Between a vacuum pump's housing and its inlet flange, this part carries the gas way out through the plastic cowl and seals both joints; 1,000 are needed a year. The housing offers a flat pad with a 36 mm bore and four M4 threads, 11 mm deep, on a 46 mm square about the bore's axis; the cowl reaches 6 mm out from that pad, and its opening leaves 30 mm on each side of the axis. On the outside sits a flat 4 mm flange plate with a 41.2 mm opening and the same hole pattern, a mesh disc of 43 × 0.5 mm lies under it, each joint has a 46 × 2.5 mm FKM O-ring, and the chamber line may pull with 100 N in any direction, 49 mm beyond this part's outer face, while damp gas passes at down to 0.01 mbar.

Both neighbours are flat, so this block has to hold the two O-rings and the mesh. It is milled from 6061-T6 and anodised against damp gas.

Each face has a groove 3.4 mm wide and 1.9 mm deep. It squeezes the 2.5 mm cord by 0.6 mm, or 24%, until metal meets metal. The mesh drops into a recess of 43.2 × 0.5 mm, flush with the face, so it doesn't hold the joint open. The 36 mm bore continues the housing's and leaves a 3.6 mm ledge under the mesh.

At 17 mm thick, the block puts the outer joint 11 mm clear of the cowl. Through plate and block, a standard M4 × 30 screw still has 9 mm of thread in the pad.

The block is 58 mm square, which leaves 3.75 mm of metal outside the 4.5 mm screw holes. A sideways pull makes 100 N × 66 mm = 6.6 Nm at the pad. The two far screws, 52 mm from the opposite edge, take about 63 N each.

The part in OpenSCAD (millimetres):

```openscad
// Inlet block.

$fn = 180;

PLAY = 0.2;
CLEAR_4 = 4.5;
CORD = 2.5;
GROOVE_WIDTH = 3.4;
GROOVE_DEPTH = 1.9;
INLET_RING = 46;
INLET_SIDE = 58;
INLET_BLOCK_T = 17;
INLET_BORE = 36;
INLET_HOLES = 46;
SCREEN_D = 43;
SCREEN_T = 0.5;
eps = 0.01;

function corners(width, height) =
    [for (c = [[1, 1], [-1, 1], [-1, -1], [1, -1]]) [c[0] * width / 2, c[1] * height / 2]];

INLET_SCREWS = corners(INLET_HOLES, INLET_HOLES);

module rounded(width, height, r) {
    offset(r = r)
        square([width - 2 * r, height - 2 * r], center = true);
}

module hole(d, z0, z1, places = [[0, 0]]) {
    for (p = places)
        translate([p[0], p[1], z0])
            cylinder(d = d, h = z1 - z0);
}

module sleeve(bore, outside, z0, z1) {
    translate([0, 0, z0])
        linear_extrude(z1 - z0)
            difference() {
                circle(d = outside);
                circle(d = bore);
            }
}

// An O-ring groove in the face at z, cut upwards (way = 1) or downwards (way = -1).
module ring_groove(ring, z, way) {
    ends = [z - way * eps, z + way * GROOVE_DEPTH];
    sleeve(ring + CORD - GROOVE_WIDTH, ring + CORD + GROOVE_WIDTH, min(ends), max(ends));
}

difference() {
    linear_extrude(INLET_BLOCK_T)
        rounded(INLET_SIDE, INLET_SIDE, 1);
    hole(INLET_BORE, -eps, INLET_BLOCK_T + eps);
    hole(SCREEN_D + PLAY, INLET_BLOCK_T - SCREEN_T, INLET_BLOCK_T + eps);
    hole(CLEAR_4, -eps, INLET_BLOCK_T + eps, INLET_SCREWS);
    ring_groove(INLET_RING, 0, 1);
    ring_groove(INLET_RING, INLET_BLOCK_T, -1);
}
```
